This part closes the top of a toy gearmotor, 81 x 28 x 35 mm; 40,000 a year. Origin: middle of the case's underside, x along it, z up.
- It sits on a sleeve whose rim is at z = 29.5, 25.1 mm wide inside, and must keep the sleeve's long walls straight.
- Four posts, tops at z = 28.3, stand at (-36.5, ±10) and (36.1, ±9.6). They take 2.2 x 13 mm tapping screws with 4.2 mm heads, which may not stand out.
- The output hub, 8.4 mm, turns at (14, 0) up to z = 34.7, with a shoulder at 31.8 and 6 N sideways.
- A 2 mm gear pin at (1.9, -5.2) ends at z = 25.2; its gear ends at z = 21. Hold both down.
- The motor, 20.1 mm round with flats 15.1 mm apart in y, lies along x from -30.5 to -5.5, axis at y = 4.3, z = 17.5. Hold it down.
- Outside, it plugs into 6.46 mm holes at 14 mm pitch.

One moulding does all the holding down, so the gearmotor closes with four screws. It is ABS, a shallow tray with 1.6 mm walls, pulled straight from the mould.

The corners are notched down to z = 32.5, so the 1.8 mm screw heads stay below the top face. Under each notch a short sleeve meets its post, and the screw clamps plastic on plastic.

Inside:
- a boss at the output forms an 8.6 mm bearing, 3 mm long;
- a long boss takes the pin's end in a 2.14 mm hole, and stops 0.2 mm above the gear;
- two ribs, hollowed to the motor's shape with 0.1 mm of play, reach over its round top;
- four small ribs reach 2 mm into the sleeve with 0.05 mm of play. They stand on both sides of the gear pin and back the long walls there.

Three hollow pegs outside, 28 mm apart, fit every other hole of the grid. A shallow groove rings the output.

The part in CadQuery (millimetres):

```python
"""Motor lid. Holds down the motor and the gear's pin; the screws lie in its notched corners."""

import math
import cadquery as cq

P = 14  # pitch of the large holes, and a block's thickness
DRAFT = 0.55
LEAN = math.tan(math.radians(DRAFT))
HOLE_D = 6.46  # at the mouth; the draft narrows it toward the middle
PEG_GRIP, PEG_ROOM, PEG_RIB_W, PEG_RAMP = 0.06, 0.3, 1.2, 0.8
PEG_RIB_H = (PEG_GRIP + PEG_ROOM) / 2
PEG_D = HOLE_D - PEG_ROOM
TUBE_L = 5.5
TUBE_BORE = 3.6
END_PLAY = 0.2
RUNNING_PLAY = 0.2
CASE_L, CASE_W, CASE_H, CASE_R, NOSE_R, CASE_WALL = 81, 28, 35, 2.5, 5, 1.6
SEAMS = (6.5, 29.5)
CASE_PEGS = (-2 * P, 0, 2 * P)
OUTPUT_X, JOURNAL_D, JOURNAL_L = P, 8.4, 3
POST_INSETS, POST_D, POST_TOP, SCREW_SEAT = {-1: 4, 1: 4.4}, 4.6, 28.3, 32.5  # at the lead's end and at the nose
FINE, WORM_D, WHEEL_TEETH, PINION_TEETH, OUTPUT_TEETH = 0.5, 6, 26, 11, 42  # 99:1
MOTOR_X, MOTOR_Y, MOTOR_Z = -5.5, 4.3, CASE_H / 2  # front face and axis of the motor
MOTOR_D, MOTOR_FLATS, MOTOR_L, MOTOR_PLAY = 20.1, 15.1, 25, 0.1  # FA-130 outline, and the play of its seats
CRADLES = (MOTOR_X - 19, MOTOR_X - 5)
PIN_Y = MOTOR_Y - (WORM_D + FINE * WHEEL_TEETH) / 2
MESH_CLOSER = 0.05  # the load opens the centres by 0.17 through the bearings' play; set closer by this, the pair keeps a contact ratio of 1.26
PIN_X = OUTPUT_X - math.sqrt((FINE * (PINION_TEETH + OUTPUT_TEETH) / 2 - MESH_CLOSER) ** 2 - PIN_Y ** 2)
PIN_D = 2
PIN_L = 24
PIN_Z = 1.2
CLUSTER_Z = (5.5, 21)
GUIDE_T, GUIDE_W, GUIDE_H, GUIDE_PITCH, GUIDE_PLAY, GUIDE_LEAD_IN = 1.1, 2, 2, 9, 0.05, 0.4  # ribs of base and lid that reach into the frame
FRAME_INNER = CASE_W / 2 + 0.05 - CASE_WALL  # at half height
CLEAR_D = 2.5


def drafted(section, z0, z1, angle=DRAFT, at=(0, 0)):
    """A prism with that section at z0, which narrows toward z1."""
    return cq.Workplane("XY", origin=(*at, z0)).placeSketch(section).extrude(z1 - z0, taper=angle)


def pad(w, l, z0, z1, r=0, at=(0, 0), angle=DRAFT):
    """A drafted box, w by l at z0."""
    section = cq.Sketch().rect(w, l)
    if r:
        section = section.vertices().fillet(r).reset()
    return drafted(section, z0, z1, angle, at)


def pin(d, z0, z1, angle=DRAFT):
    """A drafted boss or core pin, d across at z0."""
    return turned((0, z0), (d / 2, z0), (d / 2 - abs(z1 - z0) * math.tan(math.radians(angle)), z1), (0, z1))


def turned(*profile):
    """A solid of revolution about Z through (radius, z) points."""
    return cq.Workplane("XZ").polyline(profile).close().revolve(360, (0, 0), (0, 1))


def peg_ribs(d, sunk, tip):
    """The two ribs of a peg along +Z, on +X and -X; d is its body at z = 0, and each rib ends in a ramp at tip."""
    r = d / 2 + PEG_RIB_H
    return turned(
        (0, -sunk), (r + sunk * LEAN, -sunk), (r - (tip - PEG_RAMP) * LEAN, tip - PEG_RAMP), (d / 2 - 0.25, tip), (0, tip)
    ).intersect(cq.Workplane("XY").box(P, PEG_RIB_W, P))


def hollow_peg(d, bore, sunk, length, floor):
    """A peg along +Z, bored down to floor; sunk is how far its foot lies in the wall."""
    r = d / 2
    return (
        turned((0, -sunk), (r + sunk * LEAN, -sunk), (r - (length - 0.4) * LEAN, length - 0.4), (r - 0.35, length), (0, length))
        .union(peg_ribs(d, sunk, length - 0.4))
        .cut(pin(bore, length, floor))
    )


POSTS = [(sx * (CASE_L / 2 - POST_INSETS[sx]), sy * (CASE_W / 2 - POST_INSETS[sx])) for sx in (1, -1) for sy in (1, -1)]


def case_outline():
    """The case seen along its output; the nose is rounder than the lead's end."""
    return (
        cq.Sketch()
        .rect(CASE_L, CASE_W)
        .vertices(">X").fillet(NOSE_R).reset()
        .vertices("<X").fillet(CASE_R).reset()
    )


def corners(reach):
    """The middles of squares, P wide, that cover the case's corners and reach so far in past each post."""
    return [(x + math.copysign(P / 2 - reach, x), y + math.copysign(P / 2 - reach, y)) for x, y in POSTS]


def end_shell(seam, face, reach):
    """The lid's shell: a shallow tray with solid corners, three pegs, a bearing for the output and four ribs that guide the frame."""
    floor = face - CASE_WALL
    guide_y = FRAME_INNER + abs(floor - MOTOR_Z) * LEAN - GUIDE_PLAY - GUIDE_W / 2
    guide = pad(GUIDE_T, GUIDE_W, floor, seam - GUIDE_H).faces("<Z").edges("|X").chamfer(GUIDE_LEAD_IN)
    hollow = (
        cq.Sketch()
        .rect(CASE_L - 2 * CASE_WALL, CASE_W - 2 * CASE_WALL)
        .push(corners(reach))
        .rect(P, P, mode="s")
        .reset()
        .vertices()
        .fillet(1)
        .reset()
    )
    room = drafted(hollow, seam, floor, 1).faces(">Z").edges().fillet(CASE_WALL / 2)
    shell = drafted(case_outline(), seam, face, 1).faces(">Z").edges().chamfer(0.5).cut(room)

    # they centre the frame and back its walls on both sides of the worm wheel
    for x in (PIN_X - GUIDE_PITCH / 2, PIN_X + GUIDE_PITCH / 2):
        for y in (-guide_y, guide_y):
            shell = shell.union(guide.translate((x, y, 0)))

    # The outer pegs' ribs lie across the row, so that the pattern may shrink about its middle; the middle peg locates the row.
    peg = hollow_peg(PEG_D, TUBE_BORE, 0.5, TUBE_L, 0)
    for x in CASE_PEGS:
        shell = shell.union(peg.rotate((0, 0, 0), (0, 0, 1), 90 if x else 0).translate((x, 0, face)))

    r = (JOURNAL_D + RUNNING_PLAY) / 2
    boss = pin(JOURNAL_D + 3.6, floor, face - JOURNAL_L)
    bearing = turned((0, face), (r, face), (r, face - (JOURNAL_L - 0.3)), (r + 0.3, face - JOURNAL_L), (0, face - JOURNAL_L))
    groove = turned((6.5, face), (7.7, face), (7.6, face - 0.4), (6.6, face - 0.4))
    return (
        shell.union(boss.translate((OUTPUT_X, 0, 0)))
        .cut(bearing.translate((OUTPUT_X, 0, 0)))
        .cut(groove.translate((OUTPUT_X, 0, 0)))
    )


floor, notch = CASE_H - CASE_WALL, 2.6
part = end_shell(SEAMS[1], CASE_H, notch + 1.4)
for at in corners(notch):
    part = part.cut(pad(P, P, CASE_H, SCREW_SEAT, 2.4, at, 1))

# The motor's can with its play, for the ribs that cradle it
motor_room = (
    cq.Workplane("YZ", origin=(MOTOR_X - 1, MOTOR_Y, MOTOR_Z))
    .circle((MOTOR_D + MOTOR_PLAY) / 2)
    .extrude(-(MOTOR_L - 2))
)
for x in CRADLES:
    part = part.union(pad(1.3, MOTOR_FLATS - 5, floor, MOTOR_Z + 8.5, at=(x, MOTOR_Y)))
part = part.cut(motor_room)

for x, y in POSTS:
    part = part.union(pin(POST_D + 0.1, SEAMS[1], POST_TOP, 5).translate((x, y, 0)))
    part = part.cut(pin(CLEAR_D, SCREW_SEAT, POST_TOP).translate((x, y, 0)))

part = part.union(pin(5.4, floor, CLUSTER_Z[1] + END_PLAY, 2.5).translate((PIN_X, PIN_Y, 0)))
part = part.cut(pin(PIN_D + 0.14, CLUSTER_Z[1], PIN_Z + PIN_L + 0.5).translate((PIN_X, PIN_Y, 0)))

result = part
```
